On a lift table's safety bar, a small sheet-metal finger works a switch. The finger is clamped to the bar's aluminium rail, and we need the piece inside the rail that its bolts screw into.

Datum is the centre of the rail's mouth. The channel is 43 mm high and 8 mm deep inside. Its mouth is 27 mm high, between lips 2 mm thick. The finger lies on the outside of the lips; it is 3 mm thick and 18 mm wide, and is held by two M5 x 10 bolts, one 8 mm above the centre and one 8 mm below. The piece is slid in from the rail's end before the corners are closed, and can't be reached by a spanner afterwards.

The bar trips at about 50 N. Indoors; 1000 a year.

The piece must grip behind both lips and must not spin when the bolts are tightened. A plate 40 mm high slides in the 43 mm channel and overlaps each lip by 6.5 mm. The two bolts through the finger keep it from turning.

The bolts set the thickness: 10 mm less the 3 mm finger and the 2 mm lip leaves 5 mm. In 5 mm plate the M5 threads are full and the bolts end flush, short of the rail's back wall. Two M5 holes, 16 mm apart, match the finger. The width is the finger's own 18 mm, and the corners have a 2 mm radius so that they don't dig into the aluminium on the way in.

Mild steel is strong enough for 50 N. The blank is laser-cut, then drilled and tapped, and zinc plated against rust.

The part in build123d (millimetres):

```python
"""Finger nut. Slides into an end rail, behind its lips. The origin is the middle of its back face, 5 mm behind the lips' inner faces; y points up, and z out of the mouth."""

from build123d import *

SIDES = (-1, 1)
JOINER_T = 5
JOINER_H = 40
FINGER_W = 18
FINGER_PITCH = 16
length = FINGER_W
width = JOINER_H
thickness = JOINER_T
radius = 2
holes = [(0, s * FINGER_PITCH / 2, 5) for s in SIDES]

with BuildPart() as part:
    with BuildSketch() as outline:
        Rectangle(length, width)
        if radius:
            fillet(outline.vertices(), radius)
        for x, y, d in holes:
            with Locations((x, y)):
                Circle(d / 2, mode=Mode.SUBTRACT)
    extrude(amount=thickness)

result = part.part
```
